Three pins on the deck of a wafer tool locate a pod or carrier to SEMI E57, two of them 80 mm toward its opening and 115 mm either side, the third 120 mm behind the wafer axis; that makes 60 pins a year. Each pin is 12 mm across and 13 mm high above the deck, and bears at 45 degrees on both walls of a 90 degree plastic groove whose apex lies 14.5 mm above the deck. The deck is 12 mm thick with a reamed 8 mm hole for each pin, and under it a space 28 mm high and 8 mm round the pin's axis is free. A full pod weighs 9 kg and may land on one flank of a single pin; pins are wiped with isopropanol and must be replaceable.

The groove sets the pin's profile. A 45 degree cone aimed at the apex, 14.5 mm up, lies along both groove walls. It runs from 10.2 down to 5.1 mm across; below it a 3 mm radius leads into the 12 mm body, and above it a round tip ends at 13 mm, 1.5 mm short of the apex. No edge is left to scrape the plastic as a pod slides into place.

All of this is round, so the pin is turned, from stainless 303, which cuts freely and stands isopropanol.

A 7.98 mm spigot centres it in the reamed hole, and the 12 mm shoulder sets its height. The spigot is 11 mm long in a 12 mm deck, so that a nut on the M6 end clamps the deck and not the spigot. A 12 mm washer fits the space below, and undoing the nut frees the pin for replacement.

If the whole pod lands on one flank, 88 N pushes sideways about 10.7 mm up. That is 0.94 N·m, or 19 MPa if the spigot took it all.

CAD program (build123d, mm):

```python
"""Locating pin. SEMI E57: the carrier's groove bears at 45 degrees, between the round shoulder and the round tip."""

import math
from build123d import *

STANDING = (Align.CENTER, Align.CENTER, Align.MIN)
THREAD_RELIEF = {5: (3.8, 1.6), 6: (4.6, 2)}  # diameter, width
PIN_D, PIN_H, VEE_APEX = 12, 13, 14.5
SPIGOT_D, SPIGOT_L, PIN_THREAD, PIN_STUD_L = 8, 11, 6, 20


def corners(sketch, *points):
    return [sketch.vertices().sort_by_distance((*point, 0))[0] for point in points]


def stud(d, tip, shoulder):
    """The steps of a threaded end and of the relief under its shoulder."""
    relief_d, relief_w = THREAD_RELIEF[d]
    return (d, tip, shoulder - relief_w), (relief_d, shoulder - relief_w, shoulder)


def turned(*steps):
    """Cylinders on the z axis, each (diameter, from, to)."""
    for d, start, end in steps:
        with Locations((0, 0, start)):
            Cylinder(d / 2, end - start, align=STANDING)


def rims(part, d, *heights):
    """A turned piece's circular edges of diameter d at these heights."""
    circles = part.edges().filter_by(GeomType.CIRCLE)
    return [edge for edge in circles for z in heights if math.isclose(edge.radius, d / 2) and math.isclose(edge.arc_center.Z, z, abs_tol=1e-6)]


tip_r = (VEE_APEX - PIN_H) / (2 - math.sqrt(2))
tip, shoulder = (tip_r, VEE_APEX - tip_r), (PIN_D / 2, VEE_APEX - PIN_D / 2)
with BuildPart() as pin:
    with BuildSketch(Plane.XZ) as outline:
        with BuildLine():
            Polyline((0, PIN_H), (0, 0), (PIN_D / 2, 0), shoulder, tip)
            TangentArc(tip, (0, PIN_H), tangent=(-1, 1))
        make_face()
        fillet(corners(outline, shoulder), 3)
    revolve(axis=Axis.Z)
    turned((SPIGOT_D - 0.02, -SPIGOT_L, 0), *stud(PIN_THREAD, -PIN_STUD_L, -SPIGOT_L))
    chamfer(rims(pin, PIN_THREAD, -PIN_STUD_L), 0.7)
    chamfer(rims(pin, SPIGOT_D - 0.02, -SPIGOT_L), 0.5)

result = pin.part
```
